A desk robot's camera looks out through a metal bezel. Inside the bezel we need a pale ring, which makes the lens read as an eye and holds the clear window. Datum: the bezel's back face, forward positive, mm.

- Bezel: bore 11.0, from 0 to 2.8.
- Wall behind it at 0, with a hole 8.8 across.
- Window: a disc 8.6 across and 1.0 thick. It must not be possible to push it out from behind.
- Camera: tilted up by 15 degrees. The pupil lies up to 1.7 behind the datum, there 0.4 below the ring's axis, and must see 46 degrees upward.
- Indoor use, wiped with a cloth.
- 60,000 a year.

The view sets the opening. From the pupil to the ring's front is 4.5 mm, of which the window takes 1.0 mm. At 46 degrees the edge of the view rises 3.62 mm in the 3.5 mm of air. In the window, acrylic with a refractive index of 1.49, it runs at 28.9 degrees and rises 0.55 mm. Together that is 4.17 mm, to 3.77 mm above the ring's axis. A flank that widens forward by only 8 degrees would make the opening 7.4 mm across at the front, with its edge 0.06 mm inside the view, and cut it off at 45.5 degrees. So the flank widens by 25 degrees, from 7.2 mm at the window to 7.9 mm at the front, which clears the view by about 0.2 mm and leaves the lip no feather edge. The lip still laps the window by 0.7 mm all round.

White ABS, moulded, gives the pale colour without paint. The outside is 10.9 mm, which leaves 0.05 mm all round in the bezel, and the length of 2.8 mm ends flush with it.

The window goes in from behind, into an 8.8 mm seat, and is bonded against a lip 0.8 mm thick. Pushed from inside, it bears on that lip. The bezel's bore is straight and would let ring and window slide out together, so the ring's back edge is bonded to the wall behind the bezel. About 1 mm of wall remains round the seat. The ring is parted and gated at its back edge, which is hidden once it is fitted.

The part in FreeCAD (millimetres):

```python
"""Lens ring."""

import math
import FreeCAD as App
import Part
from FreeCAD import Vector

DRAFT = 0.7  # degrees, on the window's seat
GLUE_GAP = 0.1
BEZEL_BORE = 11.0
BEZEL_H = 2.8
APERTURE, APERTURE_FLARE = 7.2, 25  # diameter at the window; degrees by which the flank widens forward, clear of the view
WINDOW_D = 8.6
RING_LIP = 0.8
WINDOW_SEAT = BEZEL_H - RING_LIP


def tan(degrees):
    return math.tan(math.radians(degrees))


def boss(d, root, tip, draft=DRAFT):
    """A round boss or core pin, d across at its tip and drafted from there to its root."""
    height = abs(tip - root)
    wide = d / 2 + height * tan(draft)
    return Part.makeCone(wide, d / 2, height, Vector(0, 0, root), Vector(0, 0, tip - root))


ring = Part.makeCylinder((BEZEL_BORE - GLUE_GAP) / 2, BEZEL_H)
ring = ring.cut(boss(WINDOW_D + 2 * GLUE_GAP, 0, WINDOW_SEAT))
ring = ring.cut(boss(APERTURE, BEZEL_H, WINDOW_SEAT, APERTURE_FLARE))

result = ring
Part.show(result)
```
